Our helicopter's battery is a soft-cased lithium pack of 240 × 124 mm and 4.1 kg, strapped down on a metal tray that slopes 10.5 degrees nose down. Please design what lies between pack and tray. It should stop the pack from chafing and creeping, and soften the vibration.

The tray's flat is 178 mm long and 124 mm wide, with large windows in it, some 7,000 mm² in all. From the middle of its rear edge, screw heads stand up at 32 and 135 mm forward, 27 mm to each side. They are 5.7 mm across and 1.65 mm high, and must never press into the pack.

A hard landing presses the pack down at 2 g, about 80 N. Packs are changed many times a day, with wet hands and chemicals about. It stays on the tray for good; 300 a year.

A soft pack wants an even bed, so the pad covers the tray's whole flat, 178 × 124 mm, and bridges its windows. Windows, screw holes and the pack's rounded edges leave about 13,000 mm² with metal behind it. Even at 2 g the pressure there is only 80 N on 13,000 mm², or about 6 kPa on average, before the straps' pull.

I use EPDM rubber. It grips the pack on the slope and stands water and weather. Oily concentrates swell it, so any splash of them must be wiped off at once. Foam would be softer, but would pack down and tear as batteries are dragged over it.

Against vibration the pad does little. It gives less than 0.01 mm under the pack's weight, so it softens at best the gears' fast buzz, and the rotor's shake at 22 and 45 Hz passes straight through. If the pack is to be spared that too, the tray needs soft mounts that sink about 2 mm under its load.

The thickness comes from the screw heads. At 4 mm the pad leaves more than 2 mm above heads of 1.65 mm. Four holes of 8 mm let them through and keep the screws within reach. The corners are rounded by 4 mm.

It is laser-cut from sheet, which needs no tool for 300 pieces, and is stuck to the tray.

The part in OpenSCAD (millimetres):

```openscad
// Battery pad. x runs forward from the pack's rear edge, 8 mm behind that of the tray's flat; z = 0 lies on the tray.

$fn = 96;

BAR_OUTER = 27;
PACK = [240, 124, 58];
PAD_T = 4;
TRAY_FROM = 8;
TRAY_L = 186;
TRAY_BARS = [40, 143];
BOTH = [-1, 1];
eps = 0.01;

module tray_screws() {
    for (s = TRAY_BARS, y = BOTH)
        translate([s, y * BAR_OUTER])
            children();
}

module tray_plan() {
    offset(r = 4)
        offset(delta = -4)
            translate([TRAY_FROM, -PACK[1] / 2])
                square([TRAY_L - TRAY_FROM, PACK[1]]);
}

difference() {
    linear_extrude(PAD_T)
        tray_plan();
    tray_screws()
        translate([0, 0, -eps])
            cylinder(d = 8, h = PAD_T + 2 * eps);
}
```
